On the side away from the drive, the shoulder and elbow of a robot arm each turn on a hollow pivot, and 600 a year are wanted. Measured inwards from the fork's outer face, the fork offers a recess 74.4 mm wide and 3 mm deep with four M3 threads on a 66 mm circle, then a 58 mm bore that ends at 11 mm; the moving link holds a 45 x 58 x 7 mm ball bearing from 13 to 20 mm. Up to seven cables and air tubes lie side by side over 34 mm and pass through in a plastic bush with a 1 mm wall, the bearing carries up to 2.5 kN when the arm is swung sideways, and a cover closes over the outer face.

Cables want the largest hole and the bearing fixes the outside, so the wall between them is thin: a 41 mm bore in a 45 mm journal leaves 2 mm. In C45 that is ample. In bending, 2,500 N at 3.5 mm gives only 8,750 / 2,780 = 3 MPa; on so short a stub shear counts for more, and its peak in the ring's 270 mm2 is 2 x 2,500 / 270 = 18.5 MPa, where C45 yields in shear at about 170.

It is a turned piece with four diameters. The 74 mm flange is 3 mm thick and lies flush in its recess, so the cover goes over it. A 57.98 mm spigot centres it in the fork's bore. Next comes a 49 mm shoulder, just wide enough to touch the bearing's inner ring and not its seal. The journal is ground to 45.01 mm for a light press and ends level with the bearing at 20 mm. Four 3.4 mm holes in the flange are drilled afterwards on the mill.

The model, in OpenSCAD:

```openscad
// Trunnion.

$fn = 180;

tight = 0.01;
screw_clear = 3.4;  // M3

// 6809 bearing, ISO 15: bore, outside, width
bearing_bore = 45;
bearing_outside = 58;
bearing_wide = 7;

flange = 74;
pcd = 66;
bore = 41;
long = 20;
trunnion_flange = 3;
edge = 0.8;

eps = 0.01;

// Radii of the steps, from the flange up
flange_r = flange / 2;
body_r = (bearing_outside - 0.02) / 2;
shoulder_r = (bearing_bore + 4) / 2;
seat_r = (bearing_bore + tight) / 2;
bore_r = bore / 2;

shoulder_z = long - bearing_wide;
body_z = shoulder_z - 2.5;

// Narrow steps take a chamfer of 0.3 of their width
shoulder_edge = min(edge, 0.3 * (shoulder_r - seat_r));
rim_edge = min(edge, 0.3 * (seat_r - bore_r));

// Half of the turned piece's section, anticlockwise, with its outer corners chamfered.
module profile() {
    polygon([
        [bore_r + edge, 0],
        [flange_r - edge, 0],
        [flange_r, edge],
        [flange_r, trunnion_flange - edge],
        [flange_r - edge, trunnion_flange],
        [body_r, trunnion_flange],
        [body_r, body_z - edge],
        [body_r - edge, body_z],
        [shoulder_r, body_z],
        [shoulder_r, shoulder_z - shoulder_edge],
        [shoulder_r - shoulder_edge, shoulder_z],
        [seat_r, shoulder_z],
        [seat_r, long - rim_edge],
        [seat_r - rim_edge, long],
        [bore_r + rim_edge, long],
        [bore_r, long - rim_edge],
        [bore_r, edge]
    ]);
}

module flange_screws() {
    for (k = [0:3])
        rotate([0, 0, 45 + 90 * k])
            translate([pcd / 2, 0, -eps])
                cylinder(d = screw_clear, h = trunnion_flange + 0.5 + eps);
}

difference() {
    rotate_extrude() profile();
    flange_screws();
}
```
